- Plain bearing for a servo's output shaft, where it leaves the gear cover.
- Datum: underside of the cover's roof, on the shaft's axis. The roof is of ABS, 1.05 mm thick with a 6.36 mm hole; fitting is from below.
- Shaft journal: glass-filled nylon (PA6-GF30), 4.8 mm, running from 0.9 mm below the datum to beyond the roof's top.
- A gear collar, 6.6 mm across, lies 0.9 mm below the datum. Any pull on the shaft must pass from it into the roof.
- A stop lug sweeps past below the roof at a radius of 3.6 mm and more.
- A pinion hub turns 0.5 mm above the roof's top.
- Up to 40 N sideways and 110 rpm, back and forth over half a turn, in household dust.
- 300,000 a year.

A pull on the shaft has to end in the roof, so the bush gets a flange on the inside. At 0.8 thick it leaves the gear 0.1 of end play, and at 7.0 across it clears the lug by 0.1.

Acetal slides well on a slow shaft and swells little. The sleeve is 6.4 across for a 0.04 press in the hole, and ends flush with the roof's top. The bore is moulded at 4.87; pressing takes about 0.02 of that and leaves 0.05 of running play. With 1.55 mm of full bore, the pressure is 40/(4.8 x 1.55) = 5.4 MPa.

It is injection moulded. A small flat on the flange, 3.3 from the axis, takes the gate, so the stub stays inside the flange's circle and off every running face. Chamfers of 0.3 lead the sleeve into the roof and the shaft into the bore.

The model, in CadQuery:

```python
"""Bush. The output shaft's plain bearing. Its flange lies between the cover's roof and the gear's collar, and takes a pull on the shaft.
z runs up the shaft from the flange's underside, which lies 0.8 below the roof's underside."""

import math
import cadquery as cq

WALL = 1.05
TOWER_TOP = 27.4
LEAD_IN = 0.3
BUSH_D, FLANGE_D, FLANGE_T, FLANGE_FLAT = 6.4, 7.0, 0.8, 3.3  # the flat takes the gate's stub
JOURNAL_PLAY = 0.07  # pressing the bush in takes 0.02 of it
TOWER_ROOF = TOWER_TOP - WALL
BUSH_Z = TOWER_ROOF - FLANGE_T
SPLINE_D = 4.8

half_flat = math.sqrt((FLANGE_D / 2) ** 2 - FLANGE_FLAT**2)
flange = (
    cq.Workplane("XY")
    .moveTo(FLANGE_FLAT, half_flat)
    .threePointArc((-FLANGE_D / 2, 0), (FLANGE_FLAT, -half_flat))
    .close()
    .extrude(FLANGE_T)
)

barrel = (
    cq.Workplane("XY")
    .circle(BUSH_D / 2)
    .extrude(TOWER_TOP - BUSH_Z)
    .faces(">Z")
    .edges()
    .chamfer(LEAD_IN)
)

bush = (
    flange.union(barrel)
    .faces(">Z")
    .workplane(origin=(0, 0, 0))
    .hole(SPLINE_D + JOURNAL_PLAY)
    .faces("<Z")
    .edges(cq.selectors.RadiusNthSelector(0))
    .chamfer(LEAD_IN)
)

result = bush
```
